This member carries the guides and lift of a tile robot's trowel beam. Datum, in mm: x from the robot's centre, y forward from the chassis, z from the floor.

- It joins two upright 12 mm stainless cheeks, outer faces at x ±392, which reach from the chassis to y 86 and from z 190 up to z 362.
- Mounting plane for all that follows: y 90.
- Guide blocks, z 150 to 292, M6 threads at x ±306 and ±344, z 228 and 278; a jam pulls each forward, 1,300 N at floor level.
- Lift, M6 threads at x ±20, z 235 and 335; ±900 N at y 111.
- Sensor brackets, M4 screws at x ±176 and ±204, z 232.
- Scanner bracket, M5 screws at x −372, z 300 and 340.
- 22 mm stop switch at x −262, z 322; 20 mm grommets at x ±70, z 330.
- Wet adhesive, daily washing.
- 60 a year.

Everything bolts to one upright plane between two cheeks, so a folded angle does the job: a web at y 90 and a flange over the cheeks. Stainless 304 stands the washing and welds to them. It is laser-cut from 4 mm sheet and bent once.

The web is 158 mm high in the middle. With 900 N halfway between the cheeks, the moment is 900 × 0.76/4 = 171 N m. The web alone has 4 × 158²/6 = 16,600 mm³, which gives about 10 MPa.

Beyond x ±295 the web reaches down to z 160, so that it backs nearly the whole height of the guide blocks. A jam is worse: it pulls 1,300 × 292/64 ≈ 5,900 N at each block's lower screws, and the 4 mm web alone would bend for good. From the block's edge, x 351, to the cheek's inner face, x 380, it spans 29 mm; held stiffly at both ends, that makes 5,900 × 29/2 ≈ 86 N m. Even if all 102 mm between the cheek's foot and the block's top share it, 102 × 4²/6 = 272 mm³ gives about 315 MPa, against a yield of 210.

So each block has a 12 mm stainless plate behind the web, from x ±295 to the cheek and from z 190 to 292, welded to web and cheek. The block's 6.6 mm holes run on through it, and its screws are M6 × 30, which leaves 30 − 16 = 14 mm in the block's thread. The weld along the plate's top is kept to 3 mm, since the scanner bracket's lower M5 thread begins 5.5 mm above it. Half the plate's height alone, 51 × 12²/6 = 1,224 mm³, brings the stress down to about 70 MPa. The jam is still to be tested.

Blocks and lift get 6.6 mm clearance holes; the brackets have no threads, so M4 and M5 are cut in the web.

The model, in build123d:

```python
"""Cross member. x and z are as in the brief, but y runs to the rear from the robot's centre: the chassis ends at y -485, and the mounting plane is y -575."""

from build123d import *

CLEAR = {3: 3.4, 4: 4.5, 5: 5.5, 6: 6.6, 8: 9, 10: 11, 12: 13.5, 16: 17.5}  # ISO 273 medium
X, Y, Z = Vector(1, 0, 0), Vector(0, 1, 0), Vector(0, 0, 1)


def facing(normal, level, u=0, v=0):
    """The plane that looks along an axis, at that level on it; u and v shift it along the other two axes, in the order x, y, z."""
    normal = Vector(normal)
    if abs(normal.X) > 0.5:
        return Plane((level, u, v), Y, normal)
    return Plane((u, level, v) if abs(normal.Y) > 0.5 else (u, v, level), X, normal)


def spots(normal, level, points):
    """One such plane for each point."""
    return [facing(normal, level, *p) for p in points]


def grid(us, vs):
    return [(u, v) for u in us for v in vs]


def both(value):
    return (-value, value)


def polygon(points, mode=Mode.ADD):
    """Sketch feature: a polygon; a third value rounds that corner."""
    face = Face(Wire.make_polygon([p[:2] for p in points]))
    for p in points:
        if len(p) > 2 and p[2]:
            face = face.fillet_2d(p[2], [min(face.vertices(), key=lambda v: (Vector(v) - Vector(*p[:2])).length)])
    add(face if face.normal_at().Z > 0 else -face, mode=mode)


def flat(points, plane=Plane.XY):
    with BuildSketch(plane) as sketch:
        polygon(points)
    return sketch.sketch


def drill(planes, d, depth, above=0):
    """Part feature: a hole into each plane."""
    planes = planes if isinstance(planes, list) else [planes]
    add([Solid.make_cylinder(d / 2, depth + above, p.offset(-depth)) for p in planes], mode=Mode.SUBTRACT)


def folded(points, t, plane=Plane.XY, radius=None):
    """The section of a bent sheet: the points run along one face, and the metal lies to their left."""
    radius, p = radius or t, [Vector(*q) for q in points]
    ways = [(b - a).normalized() for a, b in zip(p, p[1:])]
    near, far = [], []
    for here, a, b in zip(p, ways[:1] + ways, ways + ways[-1:]):
        side, bend = (Z.cross(a) + Z.cross(b)) / (1 + a.dot(b)), a.cross(b).Z
        radii = (0, 0) if abs(bend) < 1e-9 else (radius + t, radius) if bend > 0 else (radius, radius + t)
        near.append((here.X, here.Y, radii[0]))
        far.append((*tuple(here + side * t)[:2], radii[1]))
    return flat(near + far[::-1], plane)


WALL = 15
END_PLATES = (-477.5, 462.5)
GUARDS = (-372, 318)
GUARD_BOLTS = (300, 340)
CROSS_LEADS = grid(both(70), [330])
CROSS_HALF = 392
CROSS_FRONT = -575
CROSS_Z = (208, 366)
CROSS_T = 4
GUIDE_X = 325
GUIDE_SCREWS = grid(both(19), (228, 278))
LIFT_SCREWS = grid(both(20), (235, 335))
GAUGE_X = 190
BRACKET_SCREWS = grid(both(14), [232])
CROSS_TAB = (295, 160)
FRONT_STOP = (-262, 322)
CROSS_END_T = 12  # the cheeks
BACKING_Z = (190, 292)  # from the cheek's foot to the guide block's top
BACKING_T = 12

rear = END_PLATES[0] - WALL / 2
with BuildPart() as member:
    extrude(folded([(rear - 1, CROSS_Z[1]), (CROSS_FRONT, CROSS_Z[1]), (CROSS_FRONT, CROSS_TAB[1])], CROSS_T, Plane.YZ), CROSS_HALF, both=True)
    extrude(flat([(x, z, 6) for x, z in ((-CROSS_TAB[0], 0), (CROSS_TAB[0], 0), (CROSS_TAB[0], CROSS_Z[0]), (-CROSS_TAB[0], CROSS_Z[0]))], Plane.XZ.offset(-CROSS_FRONT)), 2 * CROSS_T, both=True, mode=Mode.SUBTRACT)
    for side in both(1):  # plates welded behind the web, which alone would bend when a guide block is pulled forward
        a, b = sorted((side * CROSS_TAB[0], side * (CROSS_HALF - CROSS_END_T)))
        low, top = BACKING_Z
        extrude(flat([(a, low), (b, low), (b, top), (a, top)], Plane.XZ.offset(-CROSS_FRONT - CROSS_T)), BACKING_T, dir=Y)
    drill(facing(-Y, CROSS_FRONT, *FRONT_STOP), 22.3, CROSS_T)
    drill(spots(-Y, CROSS_FRONT, grid(GUARDS[:1], GUARD_BOLTS)), 5, CROSS_T)
    drill(spots(-Y, CROSS_FRONT, [(x + u, z) for x in both(GUIDE_X) for u, z in GUIDE_SCREWS] + LIFT_SCREWS), CLEAR[6], CROSS_T + BACKING_T)  # the guide blocks' go through the plates too
    drill(spots(-Y, CROSS_FRONT, [(x + u, z) for x in both(GAUGE_X) for u, z in BRACKET_SCREWS]), 4, CROSS_T)
    drill(spots(-Y, CROSS_FRONT, CROSS_LEADS), 20, CROSS_T)

result = member.part
```
